A camera on a robot's head looks down through a smoked acrylic tube that keeps out stray light and dust. The tube's upper end needs a cover, which also holds the tube down.

- Tube: 80 mm outside, 3 mm wall, sawn square.
- Camera plug: 12 mm across, on the tube's axis, rising through the cover.
- Camera bracket: an upright plate 8 mm thick and 22 mm wide whose top is level with the tube's end. It has an M3 thread 18.5 mm from the axis.
- Guard: on the bracket's side, a wall of the head's guard crosses over the tube, 10 mm above its end and about 21 mm from the axis. The guard can be taken off.
- Load: the tube and cover weigh about 0.12 kg, and the head's vertical jolts make that about 12 N at the screw.
- The cover is in full view and should match the tube.
- Quantity: 200 a year.

Smoked acrylic is the natural choice: it matches the tube in colour and can be glued to it. A flat disc can be laser cut, which leaves a clean edge on acrylic. It also leaves stress in that edge, where glue can then cause fine cracks, so the disc is annealed at about 80 °C before it's glued.

The disc is 80 mm across, flush with the tube, and 3 mm thick. The 12 N act about 18.5 mm from the screw, so 0.22 N m bends the disc at the bracket. That holds it over 22 mm only, less 3.4 mm for the screw's hole: 220 / (18.6 x 3² / 6) = 7.9 MPa, still little for acrylic, which breaks at about 70 MPa.

The middle hole is 16 mm, so the plug passes with 2 mm all round and the tube can be lifted off over it, once the guard is off. A 3.4 mm hole takes the M3 screw. Almost 9 mm of material remains between the two holes, so the screw doesn't sit near a weak bridge.

The model, in OpenSCAD:

```openscad
// Shroud lid.

$fn = 180;

CLEAR = 3.4;  // M3
CENTRE = [0, 0];
TOOL_Y = [-39, 60];
CAMERA_ARM_T = 8;
CAMERA_W = 29;
CAMERA_AT = [-12, TOOL_Y[1] + CAMERA_ARM_T + CAMERA_W / 2];
SHROUD_D = 80;
LID_T = 3;
LID_SCREW = [CAMERA_AT[0], TOOL_Y[1] + CAMERA_ARM_T / 2];
eps = 0.01;

module hole(at, d) {
    translate([at[0], at[1], -eps])
        cylinder(d = d, h = LID_T + 2 * eps);
}

difference() {
    cylinder(d = SHROUD_D, h = LID_T);
    hole(CENTRE, 16);
    hole(LID_SCREW - CAMERA_AT, CLEAR);
}
```
